Below the flat floor pan of a patrol robot hangs a sheet-metal tray that carries its track sensor; the tray is 308 mm wide inside, its bottom lies 103 mm under the pan with 2 mm radii in the corners, and it is open at the front and at the rear. One part is needed to close each opening against gravel and spray, 65 mm above the path, with its outer face flush with the tray's edge. Two M5 nuts in the pan, 200 mm apart and 14 mm inside that face, are there to hold it; it goes on before the tray, carries no load but stray stones, and 200 are used a year.

A wall and a flange are all this takes, so I cut and bend it from 2 mm 5052, which folds to a 2 mm inside radius without cracking and stands up to wet.

The flange lies against the floor pan and points inward, so nothing sticks out ahead of the box. It is 24 mm deep, which puts the 5.5 mm holes 10 mm from its edge and keeps the screw heads well clear of the bend.

The wall is 305 mm wide and 102.5 high. That leaves 1.5 mm at each side and 0.5 at the bottom, so its square corners clear the tray's radii and the tray can still be lifted into place afterwards. The lower edge is therefore free. A stone can push it in a little, but the bend stiffens the top, and nothing behind it depends on its position.

CAD program (CadQuery, mm):

```python
"""Sensor shield."""

import cadquery as cq

CLEAR = {2.5: 2.9, 3: 3.4, 4: 4.5, 5: 5.5, 6: 6.6, 8: 9}  # clearance holes

FLOOR_Z = 170
BOX_HALF = 156
BOX_Z = 65
SHIELD_SCREWS = [(-14, -100), (-14, 100)]

thick = 2
bottom = BOX_Z - FLOOR_Z + 2.5

wall = (
    cq.Workplane("XZ")
    .moveTo(-24, 0)
    .lineTo(-2 * thick, 0)
    .tangentArcPoint((0, -2 * thick), relative=False)
    .lineTo(0, bottom)
    .lineTo(-thick, bottom)
    .lineTo(-thick, -2 * thick)
    .tangentArcPoint((-2 * thick, -thick), relative=False)
    .lineTo(-24, -thick)
    .close()
    .extrude((2 * BOX_HALF - 7) / 2, both=True)
    .copyWorkplane(cq.Workplane("XY"))
    .pushPoints(SHIELD_SCREWS)
    .hole(CLEAR[5], thick)
)

result = wall
```
